This valve member feeds or drains the servo that sets a pump's flow. Lengths are from the regulator's front cover, with the valve at rest.

It runs in a hardened sleeve with a 10.00 mm bore from 18 to 60 mm. The sleeve's 4 mm ports are at 30 mm (supply, up to 343 bar) and 42 mm (servo). Moving rearward must join supply to servo; moving forward must drain the servo to the case, which begins at the sleeve's rear end. Travel is 1.5 mm each way, stopped by the front cover and by the sleeve's step at 18 mm. The cover's face has a recess, 8 mm across and 1.5 mm deep, with its centre 4 mm to one side of the valve's axis.

In front of that step is a 17 mm room. In it a spring, 16.5 mm outside and 13.5 mm inside, pushes the valve forward with 46 N over a length of 13 mm. Leakage and a control valve's return oil enter this room and must get away to the case.

At 86.7 mm a 4 mm thick lever hangs on a 4 x 10 mm pin. Two control levers, 10.4 mm apart, stand on either side of the valve there. The lever room ends at 102 mm. Mineral oil, up to 95 °C. 3,000 a year.

Metering edges at 343 bar must stay sharp, so the spool is turned from 16MnCr5, case-hardened and ground to 9.99 mm.

Two grooves, 7 mm in diameter, leave a 4.4 mm land over the 4 mm servo port. The 0.2 mm of overlap on each side covers it at rest. Each spool is matched to its sleeve with 0.008 to 0.012 mm of clearance, as 0.03 mm is too much at 343 bar. In hot oil of 6 mPa·s, the 10 mm of land in front of the supply port alone would then leak π × 10 × 0.015³ × 34.3 / (12 × 6 × 10⁻⁹ × 10) = 5,050 mm³/s, or 0.3 litres a minute. At 0.01 mm, a third of the gap, that land leaks a 27th as much, 187 mm³/s. The short overlaps still leak too, though much less than they would at 0.03 mm. The front groove always reaches the supply port; the rear one runs past the sleeve's end into the case.

A 16 mm head holds the spring, and a 13 mm part centres it. That part ends 1.5 mm before the sleeve's step, and the nose 1.5 mm before the cover, which sets the travel.

A 4 mm bore from the nose and a 2 mm cross hole into the rear groove drain the spring's room. The cover's recess keeps the bore open when the nose stands on the cover. Under the front groove 1.5 mm of wall remain. At 343 bar the bore's surface there sees 2 × 34.3 × 12.25 / (12.25 - 4) = 102 MPa of compression.

The rear end is slit 4.4 mm wide for the lever, with a 4.03 mm hole for its pin.

The model, in OpenSCAD:

```openscad
// Spool. z runs rearward along its axis; the front cover's face is at z = 70 (BODY_X).

$fn = 96;

POINT = 0.5 / tan(70);  // length of a 140 degree drill's point, in diameters
FULL_TILT = 16.6;
PIVOT_X = 185;
ARM_Z = 95;
LEVER_X = PIVOT_X - ARM_Z * tan(FULL_TILT);
OWN_X = 100;
CONTROL_X = 112;
BODY_X = 70;
SPOOL_D = 10;
SPOOL_TRAVEL = 1.5;
SLEEVE_END = 130;
LINK_PIN_D = 4;
FEEDBACK_THICK = 4;
RETURN_SPRING_FITTED_LENGTH = 13;

FORK_SLOT = FEEDBACK_THICK + 0.4;
RETURN_SEAT_X = 88;
SPOOL_HEAD_X = RETURN_SEAT_X - RETURN_SPRING_FITTED_LENGTH;
SPOOL_END = 162;

eps = 0.01;

// Diameters and heights of the turned outline, up the outside and down the bore
OUTSIDE = concat(
    plain(6, BODY_X + SPOOL_TRAVEL, 73),
    plain(16, 73, SPOOL_HEAD_X),
    plain(13, SPOOL_HEAD_X, RETURN_SEAT_X - SPOOL_TRAVEL),
    plain(SPOOL_D - 0.01, RETURN_SEAT_X - SPOOL_TRAVEL, SPOOL_END - 0.5),  // matched to its sleeve, with 0.008 to 0.012 of clearance
    [[9, SPOOL_END]]
);
INSIDE = concat(
    [[0, SPOOL_END], [0, 118.5 + 4 * POINT]],
    plain(4, 118.5, BODY_X + SPOOL_TRAVEL)
);
// Diameter, start and end of each groove
GROOVES = [
    [7, OWN_X - 2, CONTROL_X - 2.2],
    [7, CONTROL_X + 2.2, SLEEVE_END + 3]
];

function plain(d, start, end) = [[d, start], [d, end]];

// Revolves the turned outline about z, less its grooves.
module turn() {
    rotate_extrude()
        difference() {
            polygon([for (p = concat(OUTSIDE, INSIDE)) [p[0] / 2, p[1]]]);
            for (g = GROOVES)
                translate([g[0] / 2, g[1]])
                    square([g[0], g[2] - g[1]]);
        }
}

// A hole across the spool, from its +x side.
module cross_hole(z, d, depth) {
    translate([SPOOL_D / 2, 0, z])
        rotate([0, -90, 0])
            cylinder(d = d, h = depth);
}

difference() {
    turn();

    // clevis
    translate([-FORK_SLOT / 2, -10, 148])
        cube([FORK_SLOT, 20, SPOOL_END - 148 + eps]);

    // pin hole: the control levers keep its pin in
    cross_hole(LEVER_X, LINK_PIN_D + 0.03, 11);

    // drain hole
    cross_hole(117, 2, 10);
}
```
